- One of two sliding bolts that hold a drone's cargo belly shut.
- Datum: the servo's axis; x runs outward along the bolt, whose line passes 16 mm beside that axis.
- A slotted lever on the servo swings 44° and moves the bolt by a 4 mm cross dowel, from x = 6.5 shut to x = −6.5 open.
- The guide's bore is 8.5 mm, from x = 55 to 109. A keeper 3.2 mm thick with a 9 mm eye enters a 4.4 mm slot in it at x = 100.
- Shut, the bolt must pass the keeper and find support on both sides of it. Open, it must leave the slot clear.
- Load: up to 100 N across the bolt at the keeper.
- The keeper may stand slightly low as the bolt enters.
- Spray and dust; 100 a year.

At 100 N in double shear the steel sees only about 1 MPa, so strength does not set the diameter. The cross dowel does: in 7.94 mm bright bar its 4 mm hole leaves 2 mm on each side. Stainless 304 slides in the guide without rusting and needs only facing, chamfering and one reamed hole.

Shut, the bolt reaches from x = −2 to 108. Its full diameter ends at 105, beyond the keeper and back in the guide. The stroke is 2 × 16 × tan 22° = 12.9 mm, so the open bolt ends at x = 95.1, clear of the slot that starts at 97.8.

The last 3 mm taper by 1.5 mm in radius, which lifts a low keeper as the bolt enters. The dowel is a press fit in its 3.98 mm hole.

The part in build123d (millimetres):

```python
"""Latch bolt."""

import math
from build123d import *

DOWEL_SEAT = 3.98
LATCH_ARM = 16
LATCH_SWING = 44
BOLT_D = 7.938
BOLT_X = (-2, 108)
CUT = Mode.SUBTRACT


def holes(plane, points, d):
    with BuildSketch(plane) as sketch:
        with Locations(*points):
            Circle(d / 2)
    return sketch.sketch


def figure(plane, points, radius=0):
    with BuildSketch(plane) as sketch:
        Polygon(*points, align=None)
        if radius:
            fillet(sketch.vertices(), radius)
    return sketch.sketch


DOWEL_X = LATCH_ARM * math.tan(math.radians(LATCH_SWING / 2))
LATCH_BOLT = [(BOLT_X[0], BOLT_D / 2 - 0.5), (BOLT_X[0] + 0.5, BOLT_D / 2), (BOLT_X[1] - 3, BOLT_D / 2), (BOLT_X[1], BOLT_D / 2 - 1.5)]

with BuildPart() as bolt:
    revolve(figure(Plane.XY, [(BOLT_X[0], 0), *LATCH_BOLT, (BOLT_X[1], 0)]), Axis.X)
    extrude(holes(Plane.XY, [(DOWEL_X, 0)], DOWEL_SEAT), BOLT_D, both=True, mode=CUT)

result = bolt.part
```
